Design the screw that drives a syringe pump's pusher 1.25 mm per turn. Measure from the left block's inner face, positive to the right. A bearing with a 6 mm bore sits at -6.25 to -1.25 mm and is pressed on. A thrust bearing starts at 147.5 mm; with a spacer and a pulley, all for a 6 mm shaft, it fills the length to 175.5 mm, where an M6 nut 3.2 mm high clamps the stack. The pulley's set screw bears at 163 mm. Just before the thrust bearing the screw passes an 8.4 mm hole. A matching half nut, 13 mm long, slides sideways in a bore, pressed on with 21 N; its centre travels from 9.5 to 123.5 mm. The screw is pulled with up to 390 N and turned with 220 N mm. It mustn't run back unpowered. It's oiled, sometimes splashed, and 1,200 are needed yearly.

The 8.4 mm hole allows an 8 mm screw. With a single start of 1.25 mm the lead slope is 0.055, so ordinary thread friction stops it running back.

A nut pressed on from one side is cammed off by a sloping flank. I lean the load flank only 4 degrees: 390 N, which the torque makes at a thread friction of 0.1, then pushes the nut out with 27 N. Friction in the nut's bore takes 39 N at 0.1, more than the whole push. At 0.05 it takes only 20 N, and the 21 N holds the rest. A flank of 7 degrees isn't enough: the push is 48 N, and at 0.05 the 28 N left forces the nut open. The groove's root is 0.63 mm wide. I ask the half nut's designer for the same 4 degrees and 0.63 mm, so that the flanks bear on their full height. The nut must have the 4 degrees too: at 7, its flank would ride on the edges of the screw's crests, and the push would still be 48 N. The idle flank is bevelled at 45 degrees for the outer 0.38 mm, which narrows the crests to 0.15 mm so that the nut drops in.

The thread runs to 140 mm, past the nut's last position, and ends in a 1.5 mm relief for the tool. It is turned from stainless 303 and the journals are ground: 6.004 mm for the pressed bearing, 5.995 mm where the stack slides on. A flat 0.5 mm deep takes the set screw. Over the M6 thread's stress area of 20 mm², the pull makes 19.5 MPa.

The model, in build123d:

```python
"""Lead screw."""

from math import radians, tan
from build123d import *

END_X = -110.5
END_L = 27
HOLDER_L = 51
HOLDER_X = -END_X - HOLDER_L
SPAN = HOLDER_X - END_X - END_L
SCREW_D, PITCH, THREAD_TURNS, THREAD_DEPTH, ROOT_W, RELIEF = 8, 1.25, 112, 0.8, 0.63, 1.5
FLANK, LEAD_IN = 4, 0.38  # buttress form, so that thrust doesn't cam the nut open, as it can at 7; the nut must have the same FLANK and ROOT_W; the idle flank is bevelled 45 degrees this deep, which points the crests so that the nut drops in
BEARING_W = 5
BEARING_BORE = 6
THRUST_W = 6
THRUST_X = 4.5
TIGHT_JOURNAL = 6.004
SLIP_JOURNAL = 5.995
SCREW_TIP = 4.5
SCREW_L = SPAN + THRUST_X
BELT_X = 87.5
PULLEY_W, PULLEY_HUB = 9, 7
PULLEY_X = BELT_X - PULLEY_W / 2 - PULLEY_HUB
SHIM_L = PULLEY_X - HOLDER_X - THRUST_X - THRUST_W
CLAMPED_L = THRUST_W + SHIM_L + PULLEY_HUB + PULLEY_W  # bearing, shim and pulley, between the screw's shoulder and its nut
UP = (Align.CENTER, Align.CENTER, Align.MIN)
CUT = Mode.SUBTRACT


def round_bar(d, start, end, plane=Plane.XY, at=((0, 0),), mode=Mode.ADD):
    """Cylinders along the plane's normal, from start to end."""
    with Locations([plane.location * Pos(u, v, start) for u, v in at]):
        Cylinder(d / 2, end - start, align=UP, mode=mode)


def slab(w, h, start, end, at=((0, 0),), mode=Mode.ADD):
    with Locations([(u, v, start) for u, v in at]):
        Box(w, h, end - start, align=UP, mode=mode)


def rims(part, d, *levels, axis=Axis.Z):
    """The circular edges of diameter d at these places along the axis."""
    return [e for e in part.edges().filter_by(GeomType.CIRCLE)
            if e.is_closed and abs(2 * e.radius - d) < 0.001 and any(abs(e.arc_center.dot(axis.direction) - v) < 0.001 for v in levels)]


def thread_groove(root, crest):
    """One turn of the groove, between these radii. The flank toward +z is idle on the screw, that toward -z in the nut."""
    s, slope = (1 if crest > root else -1), tan(radians(FLANK))
    past, knee = THREAD_DEPTH + 0.05, THREAD_DEPTH - LEAD_IN
    bevel = ROOT_W / 2 + knee * slope
    section = [(0, -ROOT_W / 2), (past, -ROOT_W / 2 - past * slope), (past, bevel + past - knee), (knee, bevel), (0, ROOT_W / 2)]
    with BuildPart() as p:
        with BuildSketch(Plane.XZ):
            Polygon(*[(root + s * rise, s * z) for rise, z in section], align=None)
        sweep(path=Helix(PITCH, PITCH, SCREW_D / 2), is_frenet=True)
    return p.part


root = SCREW_D / 2 - THREAD_DEPTH
groove = thread_groove(root, SCREW_D / 2)
end, tip = THREAD_TURNS * PITCH, SCREW_L + CLAMPED_L + SCREW_TIP
with BuildPart() as threaded:
    with Locations((0, 0, -PITCH)):
        Cylinder(SCREW_D / 2, end + PITCH, align=UP, rotation=(0, 0, 45))
    with Locations([(0, 0, k * PITCH) for k in range(-2, THREAD_TURNS + 1)]):
        add(groove, mode=CUT)
with BuildPart() as p:
    round_bar(TIGHT_JOURNAL, -PITCH - BEARING_W, -PITCH)
    round_bar(2 * root - 0.1, end, end + RELIEF)  # relief for the threading tool
    round_bar(SCREW_D, end + RELIEF, SCREW_L)
    round_bar(SLIP_JOURNAL, SCREW_L, tip)  # its tip is threaded M6
    chamfer(rims(p.part, TIGHT_JOURNAL, -PITCH - BEARING_W) + rims(p.part, SLIP_JOURNAL, tip), 0.5)
    hub = PULLEY_X - END_X - END_L
    slab(1, SCREW_D, hub, hub + PULLEY_HUB, [(BEARING_BORE / 2, 0)], CUT)  # flat for the pulley's set screw
    add(threaded.part)

result = p.part
```
